The left ear of a furry robot puppy is a stuffed drop ear of two panels. This is the panel that people see and stroke. It belongs to a hood that is taken off and washed.

Distances are from the head's middle plane, heights from the floor.
- It is sewn to the face's fur along a line that starts in front, 53 mm out at a height of 230, and lies 45 out at 254 and 36 at 264.
- The face's fur ends at a seam over the crown, 9 mm behind the neck's axis. The nape's fur begins there.
- A second panel, toward the cheek, closes the ear and is sewn to this one only.
- Between them lies a loose wad of 1.5 g.
- The ear should hang from high on the head, stand off the cheek, and look soft and thick.
- Nothing may reach more than 115 mm out, or below 170.
- A child may pull it with 90 N.

Plan for 30,000 a year.

What matters is a thick, soft look and a root that holds. Pile fabric of 5 mm gives the first. The panel is cut flat in pieces, sewn to shape and trimmed on a former, because a flat blank can't follow a rounded lobe.

The lobe is 76 mm from front to rear, and with the other panel about 30 mm thick. It flares by 25° from the head, so it hangs clear of the cheek, and ends about 100 mm out. A soft furrow, 3.5 mm deep and 28 mm long, runs behind the front edge and makes that edge look rolled.

Along the lobe, the seam with the other panel lies just inside the ear's middle. Higher up it leans toward the cheek, so the upper part of the root belongs to this panel. A pull then runs straight through one cloth into the seam at the root.

This panel is sewn to the fur under it along its whole root, to the nape's as well as the face's, because nearly half of its edge lies behind the crown's seam. The root's lower edge, about 50 mm long, belongs to the other panel. That panel's designer is asked to have it sewn to the fur of face and nape too, and not to this panel only. The ear mustn't be made before that is settled, because those 50 mm alone would let a child pull out the wad. With a seam to the face alone, about 100 mm of the root's edge would stay open, and a child could pull out the wad there. The ear is stuffed through its root, and then sewn on all round, across the finished crown seam. Whether that seam holds 90 N is to be tested.

The part in CadQuery (millimetres):

```python
"""Ear left."""

import math
import cadquery as cq

EAR_MIDDLE = (0, 3, 13, 13, 25, 24, 0, 0, 1)  # these three in the ear's own frame
EAR_LOBE = (0, -1, -12, 15, 38, 28, 0, 0, 18)
EAR_ROOT = (-8, 2, 36, 13, 18, 24, 0, -29, 18)
EAR_FOLD = ((14, -3, 16), (12.5, -19, -7), 3.5, 8)  # creases: start, end, depth, width; this one behind the ear's rolled front edge
EAR_AT, EAR_SPLAY, EAR_FLARE, EAR_SWING = (72, 7, 217), -28, -25, 6
FUR = 5  # backing and laid pile, as one smooth layer
EAR_CUT = ((51, 170), (51.5, 212), (53, 230), (50.5, 244), (45, 254), (36, 264), (36, 290))  # x, z of the ear's edge, sewn to the fur of face and nape
EAR_SEAM = ((-1, -60), (-1, 14), (-30, 70))  # x, z in the ear's frame, between its two panels


def sind(angle):
    return math.sin(math.radians(angle))


def cosd(angle):
    return math.cos(math.radians(angle))


EAR_PLACE = (
    cq.Location(cq.Vector(*EAR_AT))
    * cq.Location(cq.Vector(0, 0, 0), cq.Vector(0, 0, 1), EAR_SPLAY)
    * cq.Location(cq.Vector(0, 0, 0), cq.Vector(0, 1, 0), EAR_FLARE)
    * cq.Location(cq.Vector(0, 0, 0), cq.Vector(1, 0, 0), EAR_SWING)
)


def blend(a, b, width):
    """The nearer of two distances, rounded over width."""
    return min(a, b) - max(width - abs(a - b), 0) ** 3 / (6 * width * width)


def egg(row):
    x0, y0, z0, a, b, c, pitch, roll, _ = row
    cp, sp, cr, sr = cosd(pitch), sind(pitch), cosd(roll), sind(roll)

    def form(x, y, z):
        x, y, z = x - x0, (y - y0) * cp + (z - z0) * sp, (z - z0) * cp - (y - y0) * sp
        u, v, w = (x * cr - z * sr) / a, y / b, (z * cr + x * sr) / c
        size = math.hypot(u, v, w) + 1e-9
        return size * (size - 1) / (math.hypot(u / a, v / b, w / c) + 1e-9)

    return form


def clay(*rows):
    """Eggs blended into one form."""
    eggs = [(egg(row), row[-1]) for row in rows]

    def form(x, y, z):
        far = 1e9
        for one, width in eggs:
            far = blend(far, one(x, y, z), width)
        return far

    return form


def creased(form, start, end, depth, width):
    """The form with a soft furrow from start to end."""
    run = [b - a for a, b in zip(start, end)]

    def furrowed(*point):
        t = max(0, min(1, sum((p - a) * r for p, a, r in zip(point, start, run)) / math.hypot(*run) ** 2))
        return form(*point) + depth * math.exp(-((math.dist(point, [a + t * r for a, r in zip(start, run)]) / width) ** 2))

    return furrowed


def settle(form, point):
    """The nearest point on the form, and the way out there."""
    point = cq.Vector(*point)
    for _ in range(2):
        x, y, z = point.toTuple()
        far = form(x, y, z)
        slope = cq.Vector(form(x + 0.01, y, z) - far, form(x, y + 0.01, z) - far, form(x, y, z + 0.01) - far) * 100
        point = point - slope * (far / slope.dot(slope))
    return point, slope.normalized()


def leave(form, path):
    """How far along path, from a start inside, the form ends."""
    near, far = 0, 4
    while form(*path(far)) < 0:
        near, far = far, far + 4
    for _ in range(16):
        middle = (near + far) / 2
        near, far = (middle, far) if form(*path(middle)) < 0 else (near, middle)
    return near


def sections(form, start, end, bow=(0, 0, 0), across=(1, 0, 0), oval=1, around=48, along=40, step=1.5):
    """Rings of (point, way out) round a spine from start to end, which bows by bow: the form's outline is followed from tip to tip on each side of the spine."""
    spine = cq.Vector(*end) - cq.Vector(*start)
    w, length = spine.normalized(), spine.Length
    u = (cq.Vector(*across) - w * w.dot(cq.Vector(*across))).normalized()
    outlines = []
    for k in range(around):
        side = (u * (cosd(360 * k / around) * oval) + w.cross(u) * sind(360 * k / around)).normalized()
        parts = list(zip(start, w.toTuple(), bow, side.toTuple()))
        spot = lambda s, r: [a + b * s + c * 4 * s / length * (1 - s / length) + d * r for a, b, c, d in parts]
        s, r, heading = -leave(form, lambda t: spot(-t, 0)), 0, 0
        points, run = [spot(s, r)], [0]
        while r >= 0:
            before, miss = heading, lambda a: form(*spot(s + step * math.sin(a), r + step * math.cos(a)))
            while abs(off := miss(heading)) > 0.002:
                heading += max(-0.3, min(0.3, off * 0.01 / max(off - miss(heading + 0.01), 0.002)))
            s, r = s + step * math.sin(heading), r + step * math.cos(heading)
            points.append(spot(s, r) if r >= 0 else spot(length + leave(form, lambda t: spot(length + t, 0)), 0))
            run.append(run[-1] + math.dist(*points[-2:]) * (1 + 5 * abs(heading - before) / step * (len(points) > 2)))
        outline = []
        for mark in range(along):
            t = 0.5 + (run[-1] - 1) * mark / (along - 1)
            i = sum(reach <= t for reach in run) - 1
            part = (t - run[i]) / (run[i + 1] - run[i])
            outline.append(settle(form, [a + (b - a) * part for a, b in zip(points[i], points[i + 1])]))
        outlines.append(outline)
    return list(zip(*outlines))


def lofted(rings, depth=0):
    """The solid that lies depth under those rings; its two tips are tiny flats."""
    wires, half = [], len(rings[0]) // 2
    for i, ring in enumerate(rings):
        points = [point - out * depth for point, out in ring]
        if i in (0, len(rings) - 1):
            middle = sum(points, cq.Vector()) * (1 / len(points))
            out = sum((out for _, out in ring), cq.Vector()).normalized()
            points = [point - out * (point - middle).dot(out) for point in points]
        ways = [(points[k + 1] - points[k - 1]) * (2 / 3) - (points[k + 2] - points[k - 2]) * (1 / 12) for k in (0, half)]
        sides = ((points[: half + 1], ways), (points[half:] + points[:1], ways[::-1]))
        wires.append(
            cq.Wire.assembleEdges(
                [cq.Edge.makeSpline(side, tangents=ends, parameters=list(range(half + 1)), scale=False) for side, ends in sides]
            )
        )
    return cq.Solid.makeLoft(wires)


def prism(points):
    """A block over x, z points, from y = 80 to y = -80."""
    return cq.Workplane("XZ", origin=(0, 80, 0)).polyline(points).close().extrude(160)


EAR_FORM = creased(clay(EAR_MIDDLE, EAR_LOBE, EAR_ROOT), *EAR_FOLD)

rings = sections(EAR_FORM, (0, 0, -25), (-12, 2, 44), bow=(5, 0, 0), across=(-1, 0, 0), oval=0.5, around=36, along=32)

beside_face = prism([*EAR_CUT, (0, EAR_CUT[-1][1]), (0, EAR_CUT[0][1])])
inside_seam = prism([*EAR_SEAM, (-60, EAR_SEAM[-1][1]), (-60, EAR_SEAM[0][1])])

result = (
    cq.Workplane(obj=lofted(rings).moved(EAR_PLACE))
    .cut(beside_face)
    .cut(cq.Workplane(obj=inside_seam.val().moved(EAR_PLACE)))
    .cut(cq.Workplane(obj=lofted(rings, FUR).moved(EAR_PLACE)))
)
```
